The connector box on top of a servo motor needs a closure that carries two plug receptacles and keeps out water to IP67. From the box's centre, the rim measures 108 mm lengthwise by 65 mm across outside and 101 x 58 mm inside, its inner corners cut off round four M4 threads at 100 x 57 mm; a 2 mm square rubber ring lies along the middle of the 3.5 mm wall. The power receptacle sits 15.5 mm to the rear, with a 57.2 mm square flange, M4 screws on a 44.45 mm square and a 44.5 mm shell behind; the brake's sits 34 mm to the front, with a 30.2 mm flange, M3 screws on a 23 mm square and a 19 mm shell. We build 3,000 a year, and coolant gets everywhere.

Pads, openings, bosses and lips all draw in one direction, and 3,000 a year pays for a die, so the lid is pressure die cast in A380. Only the groove and holes are machined.

The plate is 111 x 68 x 4.5 mm and overhangs the rim by 1.5 mm. A groove 1.55 mm deep squeezes the 2 mm ring by 22 % when metal meets metal. It is 3.175 mm wide, nearly the full wall, so the lid bears mainly at the corners, where the screws are.

Raised pads, 2.5 and 1.5 mm high, give each receptacle its own flat seat. A screw hole right through would be a leak, so 4 mm bosses underneath keep all eight receptacle threads blind, with at least 1.6 mm of metal below the drill point. The openings taper by 4° and still clear both shells. Four lips, 2.5 mm deep, drop inside the long walls with 0.35 mm of play and place the lid sideways before the screws go in.

The model, in build123d:

```python
"""Box lid."""

import functools
import math
from build123d import *

PITCH = {3: 0.5, 4: 0.7, 5: 0.8, 6: 1, 8: 1.25, 10: 1.5, 16: 2}
TAP_DRILL = {3: 2.5, 4: 3.3, 5: 4.2, 6: 5, 8: 6.8, 10: 8.5, 16: 14}
CLEARANCE = {3: 3.4, 4: 4.5, 5: 5.5, 6: 6.6, 8: 9}
DRAFT_IN = 2
SEAL_GROOVE_W = 3.175
SEAL_GROOVE_DEPTH = 1.55
SOCKET_THREADS, SOCKET_BOSS_H = {4: 7.2, 3: 5.7}, 4
BOX_AT = -241.5
BOX_L = 108
BOX_W = 65
BOX_WALL = 3.5
BOX_MOUTH, MOUTH_CORNER = (BOX_L - 2 * BOX_WALL, BOX_W - 2 * BOX_WALL), 9.3
LID_L, LID_W, LID_T = 111, 68, 4.5
LID_SCREWS = (100, 57)
POWER = dict(at=-257, pad=2.5, square=57.2, plate=3.2, holes=44.45, screw=4, barrel=50.8, bore=45, high=20, rear=44.5, cutout=46, pin=5.7, cup=8,
             pins=[(-7.5, 7.5), (7.5, 7.5), (7.5, -7.5), (-7.5, -7.5)])
BRAKE = dict(at=-207.5, pad=1.5, square=30.2, plate=2.4, holes=23, screw=3, barrel=22.2, bore=18, high=13, rear=19, cutout=20, pin=1.6, cup=2.8,
             pins=[(-2.4, 2.4), (2.4, 2.4), (2.4, -2.4), (-2.4, -2.4)])


def corners_of(length, width):
    return [(i * length / 2, j * width / 2) for i in (-1, 1) for j in (-1, 1)]


def lean(depth, angle=DRAFT_IN):
    return depth * math.tan(math.radians(angle))


def outline(corners, plane=Plane.XY):
    """A sketch from corners (x, y), or (x, y, radius) where they are rounded."""
    with BuildSketch(plane) as sketch:
        Polygon(*[c[:2] for c in corners], align=None)
        for c in corners:
            if len(c) > 2:
                fillet(sketch.vertices().sort_by_distance(c[:2])[0], c[2])
    return sketch.sketch


def section(*corners):
    """Half a section through Z, from corners (radius, z)."""
    return outline(corners, Plane.XZ)


def drafted(sketch, z0, z1, angle):
    """A sketch drawn from z0 to z1, its sides leaning in by angle."""
    with BuildPart() as part:
        extrude(sketch.moved(Pos(0, 0, z0)), z1 - z0, dir=(0, 0, 1))
        draft(part.faces().filter_by(Plane.XY, reverse=True), Plane.XY.offset(z0), angle if z1 > z0 else -angle)
    return part.part


def drill_depth(size, depth):
    """How deep the tap drill's full diameter goes under a blind thread."""
    return depth + 1.6 * PITCH[size]


@functools.cache
def tapped(size, depth, mouth=None):
    """A blind tapped hole with a chamfered mouth, from z = 0 down."""
    r, core, floor = size / 2, TAP_DRILL[size] / 2, -drill_depth(size, depth)
    rim = mouth / 2 if mouth else r + 0.25
    with BuildPart() as hole:
        revolve(section((0, 1), (rim, 1), (rim, 0), (r, r - rim), (r, -depth), (core, -depth), (core, floor), (0, floor - 0.6 * core)), Axis.Z)
    return hole.part


@functools.cache
def cored(d, depth, angle=DRAFT_IN):
    """A core pin's tapered hole, from z = 0 down."""
    with BuildPart() as hole:
        revolve(section((0, 1), (d / 2 + lean(1, angle), 1), (d / 2 - lean(depth, angle), -depth), (0, -depth)), Axis.Z)
    return hole.part


def mouth_outline(grow=0, corner=MOUTH_CORNER):
    """The box's mouth, or a line that runs grow outside it. Its corners are cut off to keep the lid's screws outside the seal."""
    (x, y), cut = (size / 2 + grow for size in BOX_MOUTH), corner + grow * (2 - math.sqrt(2))
    side = [(x - cut, -y), (x, cut - y), (x, y - cut), (x - cut, y)]
    return outline([(way * u, way * v, 3 + grow) for way in (1, -1) for u, v in side])


def lid_seal_line(grow=0):
    return mouth_outline(BOX_WALL / 2 + grow, MOUTH_CORNER + 0.4)


def seal_loop(line, width):
    with BuildSketch() as sketch:
        add(line(width / 2))
        add(line(-width / 2), mode=Mode.SUBTRACT)
    return sketch.sketch


@functools.cache
def lid_casting():
    with BuildPart() as casting:
        with BuildSketch():
            RectangleRounded(LID_L, LID_W, 2)
        extrude(amount=LID_T, taper=3)
        fillet(casting.edges().group_by(Axis.Z)[-1], 0.8)
        for socket in (POWER, BRAKE):
            with BuildSketch(Plane.XY.offset(LID_T)):
                with Locations((socket["at"] - BOX_AT, 0)):
                    RectangleRounded(socket["square"] + 1, socket["square"] + 1, 3)
            extrude(amount=socket["pad"], taper=5)
        fillet([edge for root in casting.faces().filter_by(Plane.XY).sort_by(Axis.Z)[1].inner_wires() for edge in root.edges()], 0.6)
        for socket in (POWER, BRAKE):
            with Locations((socket["at"] - BOX_AT, 0, LID_T + socket["pad"])):
                add(cored(socket["cutout"] + 0.4, LID_T + socket["pad"], 4), mode=Mode.SUBTRACT)
            # Bosses keep the receptacle's threads blind
            with Locations((socket["at"] - BOX_AT, 0)), Locations(*corners_of(socket["holes"], socket["holes"])):
                Cone(socket["screw"], socket["screw"] + 0.4, SOCKET_BOSS_H, align=(Align.CENTER, Align.CENTER, Align.MAX))
        # Four lips find the box's long walls
        with BuildSketch(mode=Mode.PRIVATE) as plan:
            SlotOverall(20, 2.4)
        lip = drafted(plan.sketch, 0, -2.5, 6)
        with GridLocations(36, BOX_MOUTH[1] - 3.1, 2, 2):
            add(lip)
    return casting.part


with BuildPart() as lid:
    add(lid_casting())
    extrude(seal_loop(lid_seal_line, SEAL_GROOVE_W), SEAL_GROOVE_DEPTH, dir=(0, 0, 1), mode=Mode.SUBTRACT)
    with Locations(*corners_of(*LID_SCREWS)):
        Hole(CLEARANCE[4] / 2)
    for socket in (POWER, BRAKE):
        with Locations((socket["at"] - BOX_AT, 0, LID_T + socket["pad"])), Locations(*corners_of(socket["holes"], socket["holes"])):
            add(tapped(socket["screw"], SOCKET_THREADS[socket["screw"]]), mode=Mode.SUBTRACT)

result = lid.part
```
